On the rim of a water cup in a bedside clock lies a loose flat ring, 109 mm outside and 77 mm inside, and this part is fixed beneath the ring to keep it centred while letting it lift off by hand. The cup's mouth is 100 mm in diameter at the rim and 99.3 mm at 5 mm below. At one place a hose grommet with an 18 mm wide flange stands 2 mm into the cup, its top 2 mm under the rim, and the pump's leads cross the rim in a notch 4.5 mm wide and 2 mm deep, centred 8 mm to one side of the grommet. It gets splashed at every refill, and a single piece is made each year.

Centring needs contact around most of the mouth, but the grommet and the leads occupy one part of it. That makes the piece an open hoop. I cut it by laser from 5 mm plywood and varnish it against splashes.

- **Outside diameter:** 98.6 mm. The cup narrows to 99.3 mm at the hoop's lower edge, so 0.7 mm of play remains and the ring lifts off freely.
- **Inside diameter:** 88 mm. This leaves a band 5.3 mm wide, set back 5.5 mm from the ring's inner edge, so it does not narrow the filling opening.
- **Gap:** 28 mm wide, centred on the grommet. The flange reaches 9 mm to each side and the leads' notch about 10 mm, so both are clear. Without the gap, a hoop 5 mm deep would land on the flange.

About 327° of the circle remains, so the ring is still held in every direction.

The model, in CadQuery:

```python
"""Ring spigot. An open hoop under the ring; its gap, at +x, lies over the hose."""

import cadquery as cq

PLY = 5
CUP_H = 85
CUP_STEP_R = 44.5
CUP_TOP_R = 50
CUP_STEP_H = 22.5
CUP_STEP_W = 1
RING_D = 109
SPIGOT_BORE, SPIGOT_GAP = 88, 28  # centres the loose ring in the cup's mouth
SEAT_PLAY = 0.6  # of the spigot in the cup, on the diameter


def cup_r(z):
    """The cup's inside radius at a height above its step."""
    return CUP_TOP_R - (CUP_TOP_R - CUP_STEP_R - CUP_STEP_W) * (CUP_H - z) / (CUP_H - CUP_STEP_H)


gap = cq.Workplane("XY").box(RING_D, SPIGOT_GAP, PLY, centered=(False, True, False))

spigot = (
    cq.Workplane("XY")
    .circle(round(cup_r(CUP_H - PLY) - SEAT_PLAY / 2, 1))
    .circle(SPIGOT_BORE / 2)
    .extrude(PLY)
    .cut(gap)
)

result = spigot
```
